Four of these hold a cryopump to the customer's frame, so we need 1,200 a year. The frame's M12 screws come from above, on a 284 mm circle.

Take the frame's contact face as datum and measure down. The part stands upright in a 20 mm hole in the vessel's domed top, which is 3 mm stainless 304 and slopes by 21° there. Across the hole, the dome's outer skin is 32 mm down at its highest point, and its inner skin is 42.5 mm down at its lowest. A cold shield lies 59 mm down and must stay clear.

The joint to the dome is permanent and vacuum tight, at 1e-8 mbar inside, and no leak path may open through the thread. The pump may weigh 60 kg; if the frame carries all of it, each point takes 60 x 9.81 / 4 = 147 N. The vessel is warmed to 80 °C.

An M12 thread needs more depth than a 3 mm dome can give, so each fixing point is a solid pin welded through the dome. It is turned from 304 bar, the dome's own steel.

At 19.9 mm diameter it drops into the 20 mm hole and stands upright for welding, although the dome slopes. That leaves about 4 mm of metal around the thread. The length is 44 mm: the lower end comes 1.5 mm past the lowest edge of the inner skin, so the pin fills the hole all round, and it stays 15 mm from the shield.

The thread is 26 mm deep, over twice its diameter. Its drilled hole ends 31.25 mm down, just above the dome's outer skin, with 12.75 mm of solid metal below. The thread therefore never meets the vacuum. A 1 mm chamfer breaks the top edge.

The model, in CadQuery:

```python
"""Boss."""

import cadquery as cq

PITCH = {3: 0.5, 4: 0.7, 5: 0.8, 6: 1, 8: 1.25, 10: 1, 12: 1.75, 14: 1.5, 16: 1, 18: 1, 24: 1.5}
SLIP = 0.1
BOSS_D = 20
BOSS_L, BOSS_THREAD = 44, 26


def core(m):
    return round(m - PITCH[m] + 0.01, 1)


result = (
    cq.Workplane("XY")
    .circle((BOSS_D - SLIP) / 2)
    .extrude(-BOSS_L)
    .faces(">Z")
    .edges()
    .chamfer(1)
    .faces(">Z")
    .workplane()
    .hole(12, BOSS_THREAD)
    .faces(">Z")
    .workplane()
    .hole(core(12), BOSS_THREAD + 3 * PITCH[12])
)
```
